Top shell of a robot-head desk vacuum. Datum: head axis, 2 mm above the shell's lower edge; z up, face at -y.

- Band: groove of radius 38.6 to 40.6, floor at z = -2.
- Chassis posts: radius 32.5, at 90°, 200° and 340°, seats at z = 5 in sockets 4.8 across and 0.8 deep, each with a 2 mm screw reaching 6.6 higher.
- Button on the axis: 14 across, flange 16.6 under z = 18.9, travel 2.5; it must not jam when pushed at its edge.
- Visor: 58.4 wide, from the shell's lower edge up to z = 20.7, with slotted forks at x = ±14, y = -17, just under z = 20.
- Antenna: two 2.2 pegs at x = 30.5, y = ±4.5.
- USB-C socket: 8.94 x 3.26, centred at z = 18.8, mouth at y = 25.95, on a port board that ends at y = 24.75. Plug grips measure up to 12.35 x 6.5. The shell is lowered over the socket and over a 1 mm tongue of the cell clamp, at y = 25.45, which fills the space under the socket and widens downward at 10° a side.
- Cell clamp at y = 27.5, top at z = 8.15: back it up in falls from 0.75 m.

Keep the top under z = 40. No outside screws. 200,000 a year.

The shell is seen from all sides, so it is ABS moulded in a polished cavity, with a 1.6 mm wall and all fixings inside.

Two tangent arcs, of 50 and 32 mm radius, give the head its shape. Three 4.5 mm bosses, each ribbed to the wall, take the screws from below. A collar 10.2 mm long, with 0.25 mm of play a side at its top, keeps the button from tilting. The button sits in a 19 mm dish.

At the rear, a recess 13 mm wide and open upward clears the largest plug grip. Its back wall has a slot that flares downward at 10°, so the shell can drop over the socket. A rib under the recess stops 0.1 mm over the cell clamp and backs it in a fall.

The visor hangs on two pegs, which are melted over its forks, and the antenna's pegs pass through two bosses. Shallow panel lines, 0.35 mm deep, finish the robot look.

CAD program (CadQuery, mm):

```python
"""Dome."""

from math import cos, radians, sin, sqrt, tan
import cadquery as cq

BRISTLE_OUT = 3
CUP_H = 22
GAP_H = 4.2  # exhaust gap
RIM_H = 2.6  # black rim of the deck
BAND_H = 18.2
DOME_H = 31.4  # to where the crown would lie without its dish
CUP_Z = BRISTLE_OUT
DECK_Z = CUP_Z + CUP_H
BAND_Z = DECK_Z + GAP_H + RIM_H
HEAD_Z = BAND_Z + BAND_H  # datum of the dome and of all that is fixed in it
WALL = 1.6
THIN = 1.2  # inner walls
RIB = 1.0
BORE_DRAFT = 0.6  # bores, bosses and ribs
PLAY = 0.1
FIT = 0.15  # a side, where one moulding sits in another
LEAD_IN = 0.3
PILOT_D = 1.65
BOSS_D = 4.5
PEG_D, STAKE_D, STAKE_H = 2.2, 3.8, 1.1
LOCK_PLAY = 0.2
BELL_H = 4
POST_R = 32.5
POST_ANGLES = (90, 200, 340)
DOME_SUNK = 2
CROWN_R, SHOULDER_R, BLEND_ANGLE = 50, 32, 28  # two tangent arcs
SEAM_AT = 125  # where the revolved faces start, clear of all openings
DISH_D, DISH_FLOOR = 19, 29.4
LINE_DEEP, LINE_W, LINE_END = 0.35, 0.6, 30.8  # panel lines
ARC_R, ARC_W, ARC_HALF = 32.4, 1.7, 32
REAR_LINE, REAR_LINE_R, REAR_LINE_W = ((5.5, 32), (23.3, 23.6), (29.8, 29.2)), 4, 0.8
NOTCH_W, NOTCH_Y, NOTCH_Z = 13, 26, 15  # takes a USB-C plug's grip, 12.35 x 6.5 at most
NOTCH_SEAM_W, NOTCH_SEAM_L = 0.6, 4.5  # along both sides of its floor
PORT_FLARE = 10  # the socket's slot in its back wall opens downward
BACKING_Y, BACKING_L = 27.5, 15  # rib that backs the retainer over the cell
COLLAR_Z, COLLAR_GAP, COLLAR_LEAD = 19.2, 0.25, 0.5  # guide of the button
DOME_BOSS_Z = 5
BROW = ((0, 19.2), (8, 19.9), (16, 20.7), (22, 19.2), (26.2, 15.2), (28.4, 9.3), (29.2, 0))  # half the outline from the front
BROW_Y, BROW_DRAFT = -26, 1.5  # where the outline holds; the edge's draft
TAB_X, TAB_Y, TAB_Z, TAB_W = 14, -17, 20, 6  # staked forks
EAR_PEG_X, EAR_PEG_Y, EAR_BOSS_Z = 30.5, 4.5, 14.8
BUTTON_D = 14
MOTOR_L = 25
WASHER_SET = 1.35
WASHER_SEAT = 0.4
PORT_Z = 18.8
USB_W = 8.94
USB_H = 3.26
MOTOR_Z = DECK_Z + BELL_H + WALL - WASHER_SEAT + WASHER_SET
RETAINER_Z = MOTOR_Z + MOTOR_L
PORT_FRONT = NOTCH_Y - THIN - 0.05


def lean(height, angle):
    return height * tan(radians(angle))


def polar(radius, angle):
    return radius * cos(radians(angle)), radius * sin(radians(angle))


POSTS = [polar(POST_R, angle) for angle in POST_ANGLES]


def mirrored(x, y):
    return (-x, y), (x, y)


def turned(*corners):
    """A solid revolved about z from the corners (r, z)."""
    return cq.Workplane("XZ").polyline(corners).close().revolve(360, (0, 0), (0, 1))


def pin(d, start, end, draft=BORE_DRAFT, at=(0, 0)):
    """A round boss or hole up along z: d across at start, and wider by its draft toward end (narrower, if negative)."""
    height = end - start
    return cq.Workplane(obj=cq.Solid.makeCone(d / 2, d / 2 + lean(height, draft), height, cq.Vector(*at, start)))


def hole(d, mouth, end, draft, at):
    """A hole up along z with a lead-in at its mouth."""
    return pin(d, mouth, end, draft, at).union(pin(d + 2 * LEAD_IN, mouth, mouth + 2 * LEAD_IN, -45, at))


def block(length, width, start, end, draft=BORE_DRAFT, at=(0, 0)):
    """A drafted block along z: length x width at start, and smaller toward end (larger, if the draft is negative)."""
    less = lean(abs(end - start), draft)
    return (
        cq.Workplane("XY", origin=(*at, start))
        .rect(length, width)
        .workplane(offset=end - start)
        .rect(length - 2 * less, width - 2 * less)
        .loft(ruled=True)
    )


def shoulder_r(z, offset=0.0):
    """The dome's radius at a height on its shoulder, offset outward."""
    out, up = polar(CROWN_R - SHOULDER_R, 90 - BLEND_ANGLE)
    return out + sqrt((SHOULDER_R + offset) ** 2 - (z - (DOME_H - CROWN_R + up)) ** 2)


def skin(offset=0.0, foot=-DOME_SUNK - 0.5):
    """The solid under the dome's outer face, offset outward."""
    out, up = polar(CROWN_R + offset, 90 - BLEND_ANGLE)
    return (
        cq.Workplane("XZ")
        .moveTo(0, DOME_H + offset)
        .radiusArc((out, DOME_H - CROWN_R + up), CROWN_R + offset)
        .radiusArc((shoulder_r(foot, offset), foot), SHOULDER_R + offset)
        .lineTo(0, foot)
        .close()
        .revolve(360, (0, 0), (0, 1))
        .rotate((0, 0, 0), (0, 0, 1), SEAM_AT)
    )


def brow(grow=0.0):
    """The visor's outline, grown at its sides and top and drawn along y with its draft."""
    half, high = BROW[-1][0], max(z for _, z in BROW)
    sections = []
    for y in (-45, -8):
        more = grow + lean(y - BROW_Y, BROW_DRAFT)
        right = [(x * (1 + more / half), z * (1 + more / high)) for x, z in BROW]
        right.append((right[-1][0] + 0.1, -2 * DOME_SUNK))
        left = [(-x, z) for x, z in right[:0:-1]]
        sections.append(cq.Workplane("XZ", origin=(0, y, 0)).spline(left + right).close().val())
    return cq.Workplane(obj=cq.Solid.makeLoft(sections, True))


EAR_PEGS = (EAR_PEG_X, -EAR_PEG_Y), (EAR_PEG_X, EAR_PEG_Y)


def recess():
    """The room for the charging plug."""
    return block(NOTCH_W, 20, NOTCH_Z, DOME_H, -BORE_DRAFT, at=(0, NOTCH_Y + 10))


def port_slot(grow, front, back, foot):
    """The USB-C receptacle's outline, grown all round and flared down to foot, from y = back to y = front."""
    half, r = USB_W / 2 + grow, USB_H / 2 + grow
    flared = half + lean(PORT_Z - foot, PORT_FLARE)
    return (
        cq.Workplane("XZ", origin=(0, front, 0))
        .moveTo(-flared, foot)
        .lineTo(flared, foot)
        .lineTo(half, PORT_Z)
        .radiusArc((half - r, PORT_Z + r), -r)
        .lineTo(r - half, PORT_Z + r)
        .radiusArc((-half, PORT_Z), -r)
        .close()
        .extrude(front - back)
    )


guide_r, floor = BUTTON_D / 2 + COLLAR_GAP, NOTCH_Z - WALL
mouth_r = guide_r + lean(DISH_FLOOR - COLLAR_Z, BORE_DRAFT)
dish_rim = DOME_H - CROWN_R + sqrt(CROWN_R ** 2 - (DISH_D / 2) ** 2)
dish_slope = (dish_rim - DISH_FLOOR) / (DISH_D / 2 - guide_r)

# walls and floor of the recess; the lower edge leads past the port board
niche = (
    block(NOTCH_W + 2 * THIN, 20, floor, DOME_H, -BORE_DRAFT, at=(0, NOTCH_Y - RIB + 10))
    .faces("<Z")
    .edges("<Y")
    .chamfer(COLLAR_LEAD)
)

# all that hangs from the inside
fittings = (
    turned((0, COLLAR_Z), (mouth_r + THIN, COLLAR_Z), (mouth_r + THIN + PLAY, DISH_FLOOR - THIN),
           (DISH_D / 2 + 2, dish_rim - WALL), (DISH_D / 2 + 2, DOME_H), (0, DOME_H))
    .union(niche)
    .union(block(BACKING_L, RIB, RETAINER_Z + WALL + PLAY - HEAD_Z, floor, -BORE_DRAFT, at=(0, BACKING_Y)))
)
for post in POSTS:
    fittings = fittings.union(pin(BOSS_D, DOME_BOSS_Z, DOME_H, at=post))
for angle in POST_ANGLES:  # each screw boss is tied to the wall
    tie = block(8, RIB, DOME_BOSS_Z + 2, DOME_H, -BORE_DRAFT, at=(POST_R + 4, 0))
    fittings = fittings.union(tie.rotate((0, 0, 0), (0, 0, 1), angle))
for x, y in mirrored(TAB_X, TAB_Y):  # the visor's pegs, each with crossed ribs for its fork to bear on
    fittings = (
        fittings.union(pin(PEG_D, TAB_Z, DOME_H, at=(x, y)))
        .union(block(TAB_W - 1, RIB, TAB_Z, DOME_H, -BORE_DRAFT, at=(x, y)))
        .union(block(RIB, TAB_W - 2, TAB_Z, DOME_H, -BORE_DRAFT, at=(x, y + TAB_W / 2 - 1)))
    )
for peg in EAR_PEGS:
    fittings = fittings.union(pin(BOSS_D, EAR_BOSS_Z, DOME_H, at=peg))
fittings = fittings.cut(hole(PILOT_D, DOME_BOSS_Z, floor, -BORE_DRAFT, POSTS[0]))  # under the recess
for post in POSTS[1:]:
    fittings = fittings.cut(hole(PILOT_D, DOME_BOSS_Z, DOME_H, -BORE_DRAFT, post))
fittings = fittings.intersect(skin(-WALL / 2))

# panel lines
side_arc = (
    cq.Workplane("XY")
    .moveTo(*polar(ARC_R, -ARC_HALF))
    .threePointArc((ARC_R, 0), polar(ARC_R, ARC_HALF))
    .offset2D(ARC_W / 2)
    .extrude(DOME_H + 1)
)
rear = cq.Wire.makePolygon([cq.Vector(x, y, 0) for x, y in REAR_LINE]).fillet(REAR_LINE_R)
rear_line = cq.Workplane("XY").add(rear.offset2D(REAR_LINE_W / 2)).toPending().extrude(DOME_H + 1)
lines = (
    side_arc.union(rear_line)
    .mirror("YZ", union=True)
    .union(cq.Workplane("XY").slot2D(2 * LINE_END, LINE_W).extrude(DOME_H + 1))
    .cut(cq.Workplane("XY").circle(DISH_D / 2 - 0.5).extrude(DOME_H + 1))
    .cut(skin(-LINE_DEEP))
)

dome = (
    skin(foot=-DOME_SUNK)
    .cut(skin(-WALL))
    .cut(brow(PLAY))
    .union(fittings)
    .cut(lines)
    .cut(turned((0, COLLAR_Z - 1), (mouth_r + 1 + COLLAR_LEAD, COLLAR_Z - 1), (mouth_r, COLLAR_Z + COLLAR_LEAD), (guide_r, DISH_FLOOR),
                (DISH_D, dish_rim + dish_slope * DISH_D / 2), (0, dish_rim + dish_slope * DISH_D / 2)))
    .cut(recess())
)
for seam in mirrored((NOTCH_W - NOTCH_SEAM_W) / 2 - PLAY, NOTCH_Y + COLLAR_LEAD + NOTCH_SEAM_L / 2):
    dome = dome.cut(block(NOTCH_SEAM_W, NOTCH_SEAM_L, NOTCH_Z, NOTCH_Z - LINE_DEEP, at=seam))
dome = dome.cut(port_slot(FIT, NOTCH_Y + LOCK_PLAY, PORT_FRONT, floor - PLAY))
for peg in EAR_PEGS:
    dome = dome.cut(pin(PEG_D + 2 * PLAY, EAR_BOSS_Z, DOME_H, at=peg))

# the visor's pegs with their heads as staked
tabs = mirrored(TAB_X, TAB_Y)
pegs = cq.Workplane("XY", origin=(0, 0, TAB_Z)).pushPoints(tabs).circle(PEG_D / 2).extrude(-THIN)
heads = cq.Workplane("XY", origin=(0, 0, TAB_Z - THIN)).pushPoints(tabs).circle(STAKE_D / 2).extrude(-STAKE_H)
dome = dome.union(pegs).union(heads)

result = dome
```
